Needed: 200,000 pinions a year for the motor shaft of a micro servo.

Measure from the motor's front face, along its shaft. A bush stands out to 0.6 mm. The shaft is 0.7 mm thick and ends at 2.0 mm; its last 1.3 mm has a hard knurl, 0.77 mm over the ridges and 0.63 mm between them.

The pinion drives a wheel of 61 teeth, module 0.15, 20° pressure angle, profile shift -0.4 module, 9.32 mm over the tips. The wheel's axis is 5.25 mm away and its teeth run from 0.85 to 1.65 mm.

The motor reaches 28,000 rpm and stalls at 1.5 mN m. The pinion must not slip on the shaft. Two limits of our shop: the gear hobs don't cut teeth this fine, and our plastics tools won't fill a wall of 0.2 mm.

Centres of 5.25 mm at module 0.15 make 70 teeth in all, so the pinion has 9. So few teeth would be weak at the foot, so they are shifted outward by 0.4 module, to 1.74 mm over the tips.

With a 0.7 mm bore, only 0.2 mm of wall remains under the roots. That rules out plastic here, and hobbing is out too. Metal injection moulding in stainless steel forms the teeth and bore together.

The pinion is pressed on, and the hard ridges stand 0.035 mm into the bore on each side and bite. At stall the tooth force is only 1.5 mN m / 0.675 mm = 2.2 N.

It is 1.3 mm long, longer than the wheel's 0.8 mm face, so it uses the whole knurl and still clears the bush by 0.1 mm. A 0.1 mm chamfer leads the shaft into the bore, and another eases the upper ends of the teeth.

CAD program (CadQuery, mm):

```python
"""Motor pinion. Pressed onto the hard knurl of the motor's shaft, which bites at either end of the bore's tolerance.

z = 0 is the pinion's lower end, 0.7 mm from the motor's front face; Z points along the shaft, away from the motor.
"""

import math
import cadquery as cq

STAGES = [(0.15, 9, 61), (0.2, 13, 47), (0.3, 10, 30), (0.4, 8, 22)]
FORMS = [(0.4, 1.3, 0.55), (0.25, 1.35, 0.5), (0.25, 1.3, 0.5), (0.15, 1.2, 0.54)]
CENTRES = [module * (pinion + wheel) / 2 for module, pinion, wheel in STAGES]
PRESSURE = 20  # degrees
BACKLASH = 0.03
ROOT_GAP = 0.3  # modules
PINION_L = 1.3
PINION_CHAMFER = 0.1
PINION_BORE = 0.7


def polar(r, degrees):
    return r * math.cos(math.radians(degrees)), r * math.sin(math.radians(degrees))


def tip_r(stage, pinion):
    which = 1 if pinion else 2
    return STAGES[stage][0] * (STAGES[stage][which] / 2 + FORMS[stage][which])


def teeth(stage, pinion):
    """Involute teeth of a stage's pinion or wheel, with one on +X; each root is one full round."""
    module, count, shift = STAGES[stage][0], STAGES[stage][1 if pinion else 2], FORMS[stage][0] * (1 if pinion else -1)
    angle = math.radians(PRESSURE)
    base, tip = module * count / 2 * math.cos(angle), tip_r(stage, pinion)
    root = CENTRES[stage] - tip_r(stage, not pinion) - ROOT_GAP * module

    def lean(r):
        return math.acos(min(base / r, 1))

    def half(r):
        thickness = math.pi / 2 + 2 * shift * math.tan(angle) - BACKLASH / module / 2
        return math.degrees(thickness / count + math.tan(angle) - angle - math.tan(lean(r)) + lean(r))

    # The foot is where the round meets the flank at a tangent
    foot = root
    for _ in range(20):
        gap = math.radians(180 / count - half(foot))
        foot = (root + foot * math.sin(gap) * math.tan(math.pi / 4 - (lean(foot) + gap) / 2)) / math.cos(gap)
    start = base if base > foot + module / 20 else foot
    radii = [start + (tip - start) * (k / 4) ** 1.5 for k in range(5)]
    outline = cq.Workplane("XY").moveTo(*polar(foot, -half(foot)))
    for k in range(count):
        turn = k * 360 / count
        if start > foot:
            outline = outline.lineTo(*polar(start, turn - half(start)))
        outline = (
            outline.spline([polar(r, turn - half(r)) for r in radii[1:]], includeCurrent=True)
            .threePointArc(polar(tip, turn), polar(tip, turn + half(tip)))
            .spline([polar(r, turn + half(r)) for r in radii[-2::-1]], includeCurrent=True)
        )
        if start > foot:
            outline = outline.lineTo(*polar(foot, turn + half(foot)))
        outline = outline.threePointArc(
            polar(root, turn + 180 / count), polar(foot, turn + 360 / count - half(foot))
        )
    return outline.close()


def tooth_ends(r, z, size):
    """What a chamfer takes off the upper ends of teeth, which lead the next wheel into mesh."""
    return (
        cq.Workplane("XZ")
        .polyline([(r - 2 * size, z + size), (r + size, z - 2 * size), (r + size, z + size)])
        .close()
        .revolve(360, (0, 0, 0), (0, 1, 0))
    )


def mouth(d, size):
    """The lead-in of a bore of diameter d that opens downward at z = 0."""
    return cq.Workplane(obj=cq.Solid.makeCone(d / 2 + size, d / 2 - size, 2 * size))


result = (
    teeth(0, True)
    .extrude(PINION_L)
    .faces(">Z")
    .workplane(origin=(0, 0, 0))
    .hole(PINION_BORE)
    .cut(mouth(PINION_BORE, PINION_CHAMFER))
    .cut(tooth_ends(tip_r(0, True), PINION_L, PINION_CHAMFER))
)
```
